- Joins an IEC 90 B5 motor to a worm gearbox and holds the worm's input bearing. Depths run from the motor's mounting face toward the gearbox.
- Motor: rim 200, spigot 130 reaching 3.5 deep, four M10 on a 165 circle at 45 degrees. Nuts go behind.
- Worm shaft, 40 across, ends at 1.5; a 62 x 7 seal runs on it. The shaft stands 2 mm inside the motor's spigot, so the motor's end shield must be dished there, deeper than 2 mm and wider than 40.
- Housing: joint face at 21, smooth bore 68 beyond it, four M6 threads at ±38 across and ±20 up and down. They can be reached only from the motor's side.
- Bearing cup, 68 outside and 56.4 inside at its back, which lies at 28. The turning cone beside it is 55 across.
- Thrust from the cup: 4.0 kN toward the motor. Motor reaction torque: 8.9 Nm.
- Oil at up to 90 °C on the gearbox side.
- 20,000 a year.

This disc also closes the thrust path, so its spigot does two jobs: it centres the flange in the 68 mm bore and backs the bearing cup. Its end, 57 to 67 mm across, carries 4.0 kN at under 5 MPa.

A380 is die cast, then turned so that recess and spigot run true. A full 12 mm disc would be heavy and slow to cool. The plate is 4.5 mm thick instead, with a 12 mm deep rim, eight ribs and bosses 8.5 mm thick at the motor bolts. Ribs and rim stay at least 11 mm from each bolt's centre, which leaves room for nut and washer.

Four M6 cap screws sit 13 mm below the recess floor, so their heads clear the motor. Each takes 1.0 kN of thrust. An O-ring groove round the spigot keeps the oil in, and the seal is pressed in from the recess, where it can be changed once the motor is off.

CAD program (build123d, mm):

```python
"""Motor flange. Z points to the motor, whose mounting face lies at z = 102: a depth from that face is 102 - z. X is across, Y is up."""

import math
from build123d import *

STOCK, DRAFT, CORE_DRAFT, BLEND = 0.5, 1.5, 2.5, 1
SPIGOT_PLAY = 0.04
LEAD_IN = 0.5 / math.tan(math.radians(30))
CORD_DEPTH = 1.55
CORD_SLOT = 2.7
BOLT_Y = 38
NECK_R = 38
JOINT_X = 81  # the joint face, against the housing
M6_HEAD_ROOM = 11
M6_CLEAR = 6.6
INPUT_BEARING = (40, 68, 19, 19, 14.5, 14, 28.2)
INPUT_CUP_X = 74
SEAL_D = 62
SEAL_W = 7
MOTOR_X, MOTOR_D, MOTOR_T, MOTOR_RECESS, MOTOR_RECESS_DEPTH, MOTOR_CIRCLE, MOTOR_HOLE = 102, 200, 12, 130, 4, 165, 12
MOTOR_FLOOR_X = MOTOR_X - MOTOR_RECESS_DEPTH
NECK_BORE_R, MOTOR_RING_X, WALL, RIB, LUG = 28.5, 77.5, 4.5, 3.5, 8.5
BOLT_SEAT_R = 11  # room for an M10 nut and washer behind the flange
NECK_SCREWS = [(y, dz) for y in (-BOLT_Y, BOLT_Y) for dz in (-20, 20)]  # four M6, sunk in the floor of the recess
NECK_HEAD_X = 85
NECK_LUG_R = 8


def lean(height, angle=DRAFT):
    return abs(height) * math.tan(math.radians(angle))


def revolved(*corners):
    """A body round Z from corners (r, z) or (r, z, fillet)."""
    with BuildPart() as body:
        with BuildSketch(Plane.XZ) as section:
            Polygon(*[c[:2] for c in corners], align=None)
            for r, z, radius in (c for c in corners if len(c) == 3):
                fillet(section.vertices().sort_by_distance((r, z, 0))[0], radius)
        revolve(axis=Axis.Z)
    return body.part


def pin(r, root, tip, angle=CORE_DRAFT):
    """A boss or a core pin along Z that narrows from its root to its tip."""
    return revolved((0, root), (r, root), (r - lean(tip - root, angle), tip), (0, tip))


def drafted(outline, root, tip, angle=CORE_DRAFT, rounded=0):
    """A sketch drawn out along Z, narrowing from its root to its tip."""
    with BuildPart() as body:
        extrude(outline, amount=abs(tip - root), taper=angle)
        if rounded:
            fillet(body.edges().group_by(Axis.Z)[-1], rounded)
        if tip < root:
            mirror(about=Plane.XY, mode=Mode.REPLACE)
    return Pos(0, 0, root) * body.part


def bore(d, start, end):
    return revolved((0, start), (d / 2, start), (d / 2, end), (0, end))


def floor_edges(part, z):
    """The edges round the flat faces at a height."""
    return [edge for face in part.faces().filter_by(Plane.XY).filter_by_position(Axis.Z, z - 0.01, z + 0.01) for edge in face.edges()]


def neck_lugs(r):
    """Four lugs on the neck, for the screws between housing and motor flange."""
    with BuildSketch() as lugs:
        for place in NECK_SCREWS:
            SlotCenterPoint(Vector(place) * 0.9, place, 2 * r)
    return lugs.sketch


def spigot_cut(d, play, face, end, ring, reach):
    """The turning of a joint face and its spigot, with lead-in and O-ring groove; the spigot points to -Z."""
    r, a, b = (d - play) / 2, ring - CORD_SLOT / 2, ring + CORD_SLOT / 2
    return revolved((0, end - 1), (reach, end - 1), (reach, face), (r, face), (r, b), (d / 2 - CORD_DEPTH, b), (d / 2 - CORD_DEPTH, a), (r, a),
                    (r, end + 1), (r - 0.5, end), (0, end))


def flange_holes(circle):
    return [(circle / 2 * math.cos(a), circle / 2 * math.sin(a)) for a in (math.radians(45 + 90 * k) for k in range(4))]


def flange_back(d, face, thick, inner, circle, hole):
    """Rim, ribs and bolt bosses behind a flange's face, which lies at z = face with its stock."""
    r, front, back = d / 2 + 0.8, face + STOCK, face - thick
    with BuildSketch() as ribs:
        with PolarLocations((inner + r - 2) / 2, 4):
            Rectangle(r - 2 - inner, RIB + 1)
        with PolarLocations(inner, 4, 45):
            Rectangle(circle / 2 - BOLT_SEAT_R - inner, RIB + 1, align=(Align.MIN, Align.CENTER))
    with BuildSketch() as lugs:
        with PolarLocations(circle / 2 - BOLT_SEAT_R - 6, 4, 45):
            RectangleRounded(r - circle / 2 + BOLT_SEAT_R + 4.5, hole + 2 * WALL, 3, align=(Align.MIN, Align.CENTER))
    with BuildPart() as part:
        add(revolved((inner, front), (r, front), (r - lean(thick, 2), back), (r - 5, back), (r - 5.4, face - WALL), (inner, face - WALL)))
        add(drafted(ribs.sketch, face - 1, back))
        add(drafted(lugs.sketch, face - 1, face - LUG))
        with Locations(*flange_holes(circle)):
            add(pin(hole / 2 - 0.3, front, face - LUG), mode=Mode.SUBTRACT)
    return part.part


def motor_flange_casting():
    """The flange as cast, with stock on the faces that are turned."""
    front, joint, end, floor = MOTOR_X + STOCK, JOINT_X - STOCK, INPUT_CUP_X - STOCK, MOTOR_FLOOR_X + STOCK
    spigot, recess, under = INPUT_BEARING[1] / 2 + STOCK, MOTOR_RECESS / 2 - STOCK, MOTOR_FLOOR_X - WALL
    with BuildPart() as casting:
        add(flange_back(MOTOR_D, MOTOR_X, MOTOR_T, NECK_R - 2, MOTOR_CIRCLE, MOTOR_HOLE))
        add(revolved((0, front), (recess + 5.5, front), (recess + 5, under, 1.5), (NECK_R + 0.6, under, 2), (NECK_R, joint), (spigot + 0.3, joint, 0.6),
                     (spigot - 0.1, end), (0, end)))
        add(drafted(neck_lugs(NECK_LUG_R), under, joint, DRAFT))
        with Locations(*NECK_SCREWS):
            add(pin(M6_HEAD_ROOM / 2 - 0.25, floor, NECK_HEAD_X + STOCK) + pin(M6_CLEAR / 2 - 0.25, NECK_HEAD_X + STOCK, joint), mode=Mode.SUBTRACT)
        add(revolved((0, front), (recess, front), (recess - 0.4, floor, 0.6), (SEAL_D / 2 - 0.3, floor), (SEAL_D / 2 - 1, JOINT_X + 2),
                     (NECK_BORE_R + 0.2, JOINT_X), (NECK_BORE_R, end), (0, end)), mode=Mode.SUBTRACT)
        fillet(floor_edges(casting, MOTOR_X - WALL), BLEND)
    return casting.part


def flange_cut(d, face, recess, depth):
    """The turning of a flange's rim, face and centring recess."""
    return revolved((0, face - depth), (recess / 2, face - depth), (recess / 2, face - 0.5), (recess / 2 + 0.5, face), (d / 2 - 0.5, face),
                    (d / 2, face - 0.5), (d / 2, face - 15), (d / 2 + 5, face - 15), (d / 2 + 5, face + 1), (0, face + 1))


casting = motor_flange_casting()
with BuildPart() as flange:
    add(casting)
    add(flange_cut(MOTOR_D, MOTOR_X, MOTOR_RECESS, MOTOR_RECESS_DEPTH), mode=Mode.SUBTRACT)
    r, floor = SEAL_D / 2, MOTOR_FLOOR_X - SEAL_W - 0.5
    add(revolved((0, MOTOR_FLOOR_X), (r + 0.5, MOTOR_FLOOR_X), (r, MOTOR_FLOOR_X - LEAD_IN), (r, floor), (0, floor)), mode=Mode.SUBTRACT)
    add(spigot_cut(INPUT_BEARING[1], SPIGOT_PLAY, JOINT_X, INPUT_CUP_X, MOTOR_RING_X, 55), mode=Mode.SUBTRACT)
    with Locations(*flange_holes(MOTOR_CIRCLE)):
        add(bore(MOTOR_HOLE, MOTOR_X, MOTOR_X - MOTOR_T), mode=Mode.SUBTRACT)
    with Locations(*NECK_SCREWS):
        add(bore(M6_HEAD_ROOM, MOTOR_FLOOR_X, NECK_HEAD_X) + bore(M6_CLEAR, NECK_HEAD_X, JOINT_X), mode=Mode.SUBTRACT)

result = flange.part
```
